This is the plain side of a steered wheel's fork on an indoor camera cart; the drive motor hangs on the opposite side. Measure from the wheel's axle.

- Axle: 12 mm, level, clamped by an M10 nut at 25 N m with a 20 mm washer outside and a 17 mm spacer inside.
- Crown: a block 40 mm wide and 28 mm high, its underside 195 mm above the axle. Two M6 threads, 18 mm deep, lie 209 mm above the axle and 11 mm to each side of the centre line.
- The inner face stands 50 mm from the wheel's middle plane. The tyre is 216 mm across and 50 mm wide.
- The floor is 108 mm below the axle. It can push the wheel sideways with 104 N, and the wheel carries 130 N.
- One a year.

Crown and axle lie in one flat plane, so a straight bar does the job: 20 x 40 mm 6061, sawn to 253 mm, drilled in a jig and painted. The 40 mm width matches the crown, and the top ends level with it.

Suppose this leg alone took the 104 N side push. At the crown screws that makes 104 x 0.317 = 33 N m. Across the section weakened by both holes the stress stays under 30 MPa, far below the alloy's yield.

The axle hole is reamed to 12.1 mm, 30 mm above the foot. From a 12.5 kN nut load, the washer outside presses on the bar with about 70 MPa and the narrower spacer inside with about 150 MPa, still below the alloy's yield.

Two 6.6 mm holes, countersunk to 13.44 mm, take M6 x 35 screws. With 20 mm in the leg, 15 mm is left for the crown's threads.

CAD program (CadQuery, mm):

```python
"""Fork leg, upright: z is measured from the floor, 108 mm below the axle, and x outward from the leg's inner face."""

import cadquery as cq

FRONT_D = 216
LEAD_IN = 0.5
CLEAR = {2: 2.4, 3: 3.4, 4: 4.5, 5: 5.5, 6: 6.6, 8: 9}  # ISO 273 medium
WHEEL_BEARING_BORE = 12
LEG_T = 20
LEG_W = 40
LEG_FOOT = 78
CROWN_Z = 303
CROWN_H = 28
CROWN_SCREWS = 22
FRONT_Z = FRONT_D / 2
LEG_L = CROWN_Z + CROWN_H - LEG_FOOT

axle_d = WHEEL_BEARING_BORE + 0.1

result = (
    cq.Workplane("XY", origin=(0, 0, LEG_FOOT))
    .box(LEG_T, LEG_W, LEG_L, centered=(False, True, False))
    .copyWorkplane(cq.Workplane("YZ", origin=(LEG_T, 0, 0)))
    .pushPoints([(0, FRONT_Z)])
    .cskHole(axle_d, axle_d + 2 * LEAD_IN, 90)
    .pushPoints([(y * CROWN_SCREWS / 2, CROWN_Z + CROWN_H / 2) for y in (-1, 1)])
    .cskHole(CLEAR[6], 13.44, 90)  # ISO 10642 heads
)
```
